Two small centrifugal pumps under a drone's spray tank share one housing. Datum: where the pumps' common horizontal axis (x) crosses the vertical inlet axis (z), in mm.

- Inlet: a 50.5 clamp ferrule to ISO 2852, face at z 34.4. The clamp carries the whole assembly, about 1 kg.
- Pump units close the ends at x ±46. Each has a flange 64 square, four M4 bolts on a 52 square, and an O-ring between radii 26.6 and 29.4 that needs a flat face.
- Impellers: 44 across, reaching 14.5 inward from those faces. Seen from its own end, one turns clockwise and the other anticlockwise.
- Each impeller runs on a fixed 4 mm spindle, whose inner end needs a seat 6 deep, with its shoulder at x ±39.3.
- Outlets: M10 x 1 at x ±37.5, z 14, facing aft at y 36.
- Flow 8 L/min each, at 0.5 bar.
- Pesticides and grit. 20,000 a year.

One moulding replaces two housings and a branched inlet, and removes the joints between them. PP with 30% glass resists the liquids and keeps the bolted faces stiff.

The impellers turn in opposite senses, so spiral chambers would have to be mirror images, which the two slides could form. But 8 L/min at 0.5 bar is only 6.7 W of useful power, so a spiral would save no more than a few watts of loss. Both chambers are plain rounds of 50 mm. That also leaves a flat face outside the bore, where the O-ring sits, before the bolts begin. The flanges are 4 mm thick.

Liquid comes down a riser that narrows from 28 to about 16 mm, and reaches both impellers through a 20 mm passage along the axis. Three thin arms in that passage, fore, aft and down, hold the two spindle seats, 4.12 mm in bore, and let the flow past; there is none above, where the riser comes in.

Slides form each chamber and the riser, so every bore widens toward its own mouth. The outlets are cored, then drilled and tapped 10 mm deep. The gate can go on a flange's lower edge, away from the sealing faces.

CAD program (CadQuery, mm):

```python
"""Pump casing."""

from math import radians, tan
import cadquery as cq

WALL_R = 1.5
SUMP_Z = 301
FERRULE_D, FERRULE_T, FERRULE_BACK, SUMP_GAP = 50.5, 2.85, 20, 1.6  # clamp ferrules 50.5 to ISO 2852
PUMP_Z, PUMP_FACE, PUMP_HALF, PUMP_BOLT, VOLUTE_D, OUTLET_X, OUTLET_Z, OUTLET_END = 265, 46, 32, 26, 50, 37.5, 14, 36
SPINDLE_COLLAR = (-6.7, -5.2)
PUMP_FLANGE = 4

CENTRE = [(0, 0)]


def about_y(half):
    return half + [(-x, *rest) for x, *rest in half[::-1]]


def outline(points):
    """A polygon with corners of a point's third number."""
    sketch = cq.Sketch().polygon([p[:2] for p in points + points[:1]])
    for x, y, *r in points:
        if r:
            sketch = sketch.reset().vertices(cq.NearestToPointSelector((x, y, 0))).fillet(r[0])
    return sketch.reset()


def peg(spots, d, z0, z1, draft=0, on="XY"):
    """A round peg from z0 to z1 at each spot that narrows by its draft."""
    height = abs(z1 - z0)
    cone = cq.Solid.makeCone(
        d / 2,
        d / 2 - height * tan(radians(draft)),
        height,
        cq.Vector(0, 0, 0),
        cq.Vector(0, 0, 1 if z1 > z0 else -1),
    )
    return cq.Workplane(on).workplane(offset=z0).pushPoints(spots).eachpoint(lambda loc: cone.moved(loc), True)


def ferrule_t(r):
    return FERRULE_T + (FERRULE_D / 2 - r) * tan(radians(FERRULE_BACK))


PUMP_BOLTS = [(x, y) for x in (-PUMP_BOLT, PUMP_BOLT) for y in (-PUMP_BOLT, PUMP_BOLT)]
# (x, radius)
VOLUTE = [(0, 0), (0, 9.6), (PUMP_FACE - 20, 10), (PUMP_FACE - 15, VOLUTE_D / 2 - 0.3, WALL_R), (PUMP_FACE, VOLUTE_D / 2), (PUMP_FACE, 0)]
RISER_TOP = SUMP_Z - SUMP_GAP - PUMP_Z
# (radius, z)
RISER = [(0, 0), (8.2, 0), (8.6, 18), (14, RISER_TOP), (0, RISER_TOP)]
OUTLETS = about_y([(OUTLET_X, OUTLET_Z)])


def casing_moulding():
    top, back, half = RISER_TOP, PUMP_FACE - PUMP_FLANGE, PUMP_HALF

    # flanges, with slightly bent backs
    casing = (
        cq.Workplane("YZ", origin=(back - 1, 0, 0))
        .rect(2 * half, 2 * half)
        .extrude(PUMP_FLANGE + 1, taper=1)
        .edges("not #X")
        .fillet(6)
        .mirror("YZ", (0, 0, 0), union=True)
    )
    gap = (
        cq.Workplane("XY")
        .polyline(about_y([(back + 0.13, -half - 8), (back - 0.27, 0), (back + 0.13, half + 8)]))
        .close()
        .extrude(40, both=True)
    )
    casing = casing.cut(gap)

    # volute walls
    walls = about_y([(back + 1, 0), (back + 1, VOLUTE_D / 2 + 3), (PUMP_FACE - 17.7, VOLUTE_D / 2 + 3, WALL_R + 3), (PUMP_FACE - 22.4, 13, WALL_R)])
    casing = casing.union(cq.Workplane("XY").placeSketch(outline(walls)).revolve(360, (0, 0, 0), (1, 0, 0)))
    casing = (
        casing.edges()
        .filter(lambda e: abs(e.Center().x) > back - 1 and max(abs(e.Center().y), abs(e.Center().z)) < VOLUTE_D / 2 + 4)
        .fillet(WALL_R)
    )

    # riser with its ferrule
    riser = [
        (0, 0),
        (11.6, 0),
        (11.6, 17.5),
        (15.2, top - 4.8, WALL_R),
        (21, top - ferrule_t(21)),
        (FERRULE_D / 2, top - FERRULE_T),
        (FERRULE_D / 2, top),
        (0, top),
    ]
    casing = casing.union(cq.Workplane("XZ").placeSketch(outline(riser)).revolve(360, (0, 0, 0), (0, 1, 0)))
    casing = casing.edges(cq.selectors.BoxSelector((-12, -12, 4), (12, 12, 14))).fillet(WALL_R)

    # outlets
    casing = casing.union(peg(OUTLETS, 14.6, -2, -OUTLET_END, 0.55, "XZ"))
    casing = casing.cut(peg(OUTLETS, 7.9, -OUTLET_END, -10, 0.55, "XZ"))

    # volutes, bolt holes and riser bore
    volute = cq.Workplane("XY").placeSketch(outline(VOLUTE)).revolve(360, (0, 0, 0), (1, 0, 0))
    casing = casing.cut(volute).cut(volute.mirror("YZ"))
    for sx in (-1, 1):
        casing = casing.cut(peg(PUMP_BOLTS, 4.5, sx * PUMP_FACE, sx * (back - 1), 0.6, "YZ"))
    casing = casing.cut(cq.Workplane("XZ").polyline(RISER).close().revolve(360, (0, 0, 0), (0, 1, 0)))

    # spider
    reach = PUMP_FACE + SPINDLE_COLLAR[0]
    wide = [(-reach, -3.4), (0, -10.2), (reach, -3.4), (reach, 3.4), (0, 10.2), (-reach, 3.4)]
    deep = [(-reach, -3.4), (0, -10.2), (reach, -3.4), (reach, 3.4), (-reach, 3.4)]
    thin = [(-reach, -1), (0, -1.4), (reach, -1), (reach, 1), (0, 1.4), (-reach, 1)]
    for plan, elevation in ((wide, thin), (thin, deep)):
        arm = (
            cq.Workplane("XY")
            .polyline(plan)
            .close()
            .extrude(15, both=True)
            .intersect(cq.Workplane("XZ").polyline(elevation).close().extrude(20, both=True))
        )
        casing = casing.union(arm)

    for sx in (-1, 1):  # front seats of the spindles
        casing = casing.union(peg(CENTRE, 7.4, sx * reach, 0, -0.5, "YZ"))
        casing = casing.cut(peg(CENTRE, 4.12, sx * reach, sx * 1.5, 0.5, "YZ"))
    return casing


# tapped outlet: 10 x 1 thread 10 deep, drilled 9 to a depth of 12
tapping = (
    cq.Workplane("XY", origin=(0, 0, OUTLET_Z))
    .polyline(
        [
            (OUTLET_X + r, OUTLET_END - depth)
            for r, depth in [(0, 0), (5, 0), (5, 10), (4.5, 10), (4.5, 12), (0, 12 + 0.6 * 4.5)]
        ]
    )
    .close()
    .revolve(360, (OUTLET_X, 0, 0), (OUTLET_X, 1, 0))
)

result = casing_moulding().cut(tapping).cut(tapping.mirror("YZ", (0, 0, 0)))
```
